During melting, an earthed shield plate comes down over the powder bed. This part is the upright screen round its opening, and the plate, 1.8 kg, hangs from it. With the shield down, no straight line from the 260 mm bed may get out over the screen, or metal vapour will coat the viewport.

Heights are above the powder and diameters about the beam axis, with the shield down. The plate's top is at 9 mm and its opening, which must stay free, is 256 mm. A lifting yoke with a bore of 266.2 mm grips the screen between 35 and 41 mm. Two fixed heat shields hang outside, with bores of 307 and 363 mm and their lower edges at 120 mm.

The shield rises 70 mm between layers, and the screen then moves up inside the inner heat shield. The bed is at up to 1000 °C, in vacuum. The screen has to conduct, since the plate is earthed through it. One per machine, 12 a year.

The line of sight sets the height. From the far edge of the bed, the lowest line over a 100 mm collar reaches the outer heat shield at 130 mm (109 × 311.5/261), which is 10 mm above that shield's lower edge. With a 90 mm collar it would arrive at 118 mm and slip out underneath.

The outside is 266 mm, to fit the yoke's bore with 0.2 mm to spare. The inside is 262 mm, so the collar stands 3 mm back from the rim of the plate's opening. That leaves a ledge for welding and keeps the beam's way clear. When the shield rises, there are 20 mm all round to the inner heat shield.

I make it from 2 mm sheet of 304, laser-cut, rolled and closed with one welded seam. It needs no coating that could flake into the powder, and it carries the charge from the plate to the yoke. Plate and yoke are welded to it.

The model, in CadQuery:

```python
"""Shield collar. It is also the viewport's shutter: lowered for the melt it hides the whole bed from the glass; raised, the bed is seen under it. z = 0 is its lower edge, on the shield plate: 9 mm above the powder with the shield down."""

import cadquery as cq

SHEET = 2
COLLAR_D = 266
COLLAR_HIGH = 100  # lowered, it leaves no straight line from the bed past the heat shield's lower edge

collar = (
    cq.Workplane("XY")
    .circle(COLLAR_D / 2)
    .circle(COLLAR_D / 2 - SHEET)
    .extrude(COLLAR_HIGH)
)

result = collar
```
